A small wiper clears the window of an outdoor camera. Its motor shaft turns a hub, and a leaf spring presses the blade on the glass. The part wanted here links hub to spring.

Taking the shaft's axis as origin:

- Shaft: 4 mm, passing through the crank into the hub.
- Hub: stainless 304, 16 mm across, sitting on the crank's outer face.
- Leaf spring: 7 mm wide and 0.4 mm thick, lying on the same outer face. Its centreline passes 20 mm beside the axis, square to the line from the axis. It has two M2 screw holes, 4.5 mm apart along the spring and evenly either side of that line.
- The window's frame lies 6 mm below the crank's inner face, and nothing may reach it.
- The motor can stall at 0.4 N m if the blade freezes on; the blade presses with 1.5 N.
- Rain, salt and frost. 150 robots a year, one each.

Hub and spring sit on the same face, so the crank can be flat: 1.5 mm sheet, laser-cut, with no bend. 304 stainless matches the hub, to which it is welded, and is painted against salt.

The eye is 13 mm across round a 4.3 mm bore. It is smaller than the 16 mm hub, which leaves a 1.5 mm ledge for the weld. The neck is 8 mm wide. If the motor stalls, 0.4 N m on a section of 1.5 x 8 mm gives 25 MPa, so the blade or the motor gives way long before the crank.

At the far end the plate widens to an 11 mm long pad, 7 mm across like the spring. Its two M2 holes are tapped straight into the sheet. 1.5 mm holds nearly four turns of thread, enough for a spring that presses with 1.5 N, and no nuts stand out toward the window's frame.

The part in CadQuery (millimetres):

```python
"""Wiper crank."""

import cadquery as cq

SIDES = (-1, 1)
SKIN_T = 1.5
WIPER_BLADE_X = 20
WIPER_LEAF = (0.4, 7)

WIPER_ARM_SCREWS = [(WIPER_BLADE_X, s * 4.5 / 2) for s in SIDES]

x, half = WIPER_BLADE_X, WIPER_LEAF[1] / 2
plate = (
    cq.Workplane("XY")
    .polyline([
        (0, -4), (x - half - 2, -4), (x - half, -5.5), (x + half, -5.5),
        (x + half, 5.5), (x - half, 5.5), (x - half - 2, 4), (0, 4),
    ])
    .close()
    .extrude(SKIN_T)
)
plate = plate.edges("|Z").edges(">X").edges("<Y").fillet(2)
plate = plate.edges("|Z").edges(">X").edges(">Y").fillet(1)

crank = (
    plate
    .union(cq.Workplane("XY").circle(6.5).extrude(SKIN_T))
    .faces(">Z").workplane(origin=(0, 0, 0))
    .hole(4.3)
    .pushPoints(WIPER_ARM_SCREWS)
    .hole(2)
)

result = crank
```
